Customers bolt grippers and weld guns of up to 80 kg to this last piece of a robot arm, and change them often. Its front, 14 mm ahead of the output face of the roll reducer, must follow ISO 9409-1-100-6-M8 in screw circle, threads and locating recess. That face has a 24 mm nose, 8 mm long. Nine M6 screws come through it from behind and stand out 8 mm, on a 75 mm circle in threes, 17° apart, about 0, 120 and 240°. Two 6 mm pins stand out 6 mm on the same circle at -38 and 158°, seen from the tool. The screws come from the reducer's grease; two O-rings in that face, 60 and 85 mm inside and 2 mm thick, seal it in against the back of this piece. The load's centre may lie 200 mm ahead and 150 mm off the axis, and the drive peaks at 500 N m. Weld spatter and coolant reach it; 1,500 are made a year.

Frequent tool changes wear threads and the locating recess, so the piece is of C45, turned, milled, drilled and blackened, not aluminium.

The disc is 136 mm across and 14 mm thick, stepped to 132 at the front. A 63 mm recess, 6 mm deep, centres the tool, and a 24 mm bore centres the disc on the reducer's nose. On the 100 mm circle are ten M8 threads at 30° steps, which include the standard's six; the two places left hold 8 mm pin holes. All twelve are 10 mm deep in 12 mm holes, so 2 mm of steel closes them from behind. The reducer's output seal lies 2 mm behind the disc, and through holes would let a long screw or pin run into it. Their floors must be cut flat, as the point of a common 118° drill goes at least 2 mm deeper and would come through. A thread of 10 mm is 1.25 diameters, enough in C45 for the full strength of a class 8.8 screw. Tool screws and pins may reach in 10 mm at most, and the customer's drawing must say so: a longer screw jams at the thread's end and leaves the tool loose.

The M6 threads from behind are 10 mm deep in 12 mm holes, so 2 mm of steel closes them from the front, if their floors are cut flat: the point of a common 118° drill goes 1.5 mm deeper and would leave 0.5 mm. The reducer's pins enter radial slots: the bore alone centres, and the pins only carry torque. If they took all of it, 500 / 0.0375 / 2 = 6.7 kN each, 236 MPa in shear. Three round lobes widen the recess. A drilled dot on the rim marks zero.

The model, in CadQuery:

```python
"""Tool flange."""

import math
import cadquery as cq


def polar(r, angle):
    return r * math.cos(math.radians(angle)), r * math.sin(math.radians(angle))


def circle_of(r, count, first=0):
    return [polar(r, first + 360 * k / count) for k in range(count)]


def groups_of(r, middles, count, step):
    return [polar(r, m + step * (k - (count - 1) / 2)) for m in middles for k in range(count)]


SLIP = 0.04
LEAD_IN = 0.5
PITCH = {6: 1, 8: 1.25}
TAP_DRILL = {6: 5, 8: 6.8}
WRIST_PIN = (6, 12)
REAM, REAM_ROOM = 0.2, 2  # what the reamer takes, and the drilled hole below it
SLOT_PLAY = 2
CARRIER_SCREWS = groups_of(37.5, (0, 120, 240), 3, 17)
CARRIER_PINS = [(37.5, 38), (37.5, 202)]  # radius and angle
FLANGE_OUTSIDE, FLANGE_INSIDE = ((136, 8), (132, 14)), ((24, 8), (63, 14))  # (diameter, up to z) steps from z = 0
FLANGE_THREADS, FLANGE_PINS = [polar(50, a) for a in range(0, 360, 30) if a % 180 != 90], circle_of(50, 2, 90)
FLANGE_LOBES, FLANGE_LOBE_D = circle_of(29, 3, 60), 18
ZERO_MARK = (3, 2)


def ream_depth(length):
    return length / 2 + 1


def drilled(body, plane, spots, *stages):
    """Flat-floored holes from the plane down: (diameter, depth) for each stage."""
    for d, depth in stages:
        body = body.copyWorkplane(cq.Workplane(plane)).pushPoints(spots).hole(d, depth)
    return body


def tapped(body, plane, spots, size, reach):
    tap_depth = math.ceil(reach + 1.5 * PITCH[size])
    drill_depth = tap_depth + math.ceil(1.6 * PITCH[size])
    return drilled(body, plane, spots, (TAP_DRILL[size], drill_depth), (size, tap_depth))


def make_tool_flange():
    (rim_d, rim_top), (top_d, height) = FLANGE_OUTSIDE
    (bore_d, floor), (recess_d, _) = FLANGE_INSIDE
    rim, top, bore, recess = rim_d / 2, top_d / 2, bore_d / 2, recess_d / 2
    flange = (
        cq.Workplane("XZ")
        .polyline([
            (rim - LEAD_IN, 0), (rim, LEAD_IN), (rim, rim_top - LEAD_IN), (rim - LEAD_IN, rim_top),
            (top, rim_top), (top, height - LEAD_IN), (top - LEAD_IN, height),
            (recess + LEAD_IN, height), (recess, height - LEAD_IN), (recess, floor),
            (bore + LEAD_IN, floor), (bore, floor - LEAD_IN), (bore, LEAD_IN), (bore + LEAD_IN, 0),
        ])
        .close()
        .revolve(360, (0, 0), (0, 1))
    )
    tool_face = cq.Plane((0, 0, height), (1, 0, 0), (0, 0, 1))
    joint_face = cq.Plane((0, 0, 0), (1, 0, 0), (0, 0, -1))

    # these and the pin holes are blind, with flat floors: the reducer's seal lies behind them
    flange = tapped(flange, tool_face, FLANGE_THREADS, 8, 8)
    depth = ream_depth(18)
    flange = drilled(flange, tool_face, FLANGE_PINS, (8 - REAM, depth + REAM_ROOM), (8, depth))
    flange = drilled(flange, tool_face, FLANGE_LOBES, (FLANGE_LOBE_D, height - floor))
    flange = tapped(flange, joint_face, CARRIER_SCREWS, 6, 45 - 37)

    # both carry torque; the pilot centres
    d, length = WRIST_PIN
    for r, angle in CARRIER_PINS:
        slot = (
            cq.Workplane(joint_face)
            .pushPoints([polar(r, angle)])
            .slot2D(SLOT_PLAY + d + SLIP, d + SLIP, angle)
            .extrude(-ream_depth(length))
        )
        flange = flange.cut(slot)

    mark_d, mark_depth = ZERO_MARK
    mark = cq.Workplane("XZ", origin=(0, rim - mark_depth, 4)).circle(mark_d / 2).extrude(-(mark_depth + 2))
    return flange.cut(mark)


result = make_tool_flange()
```
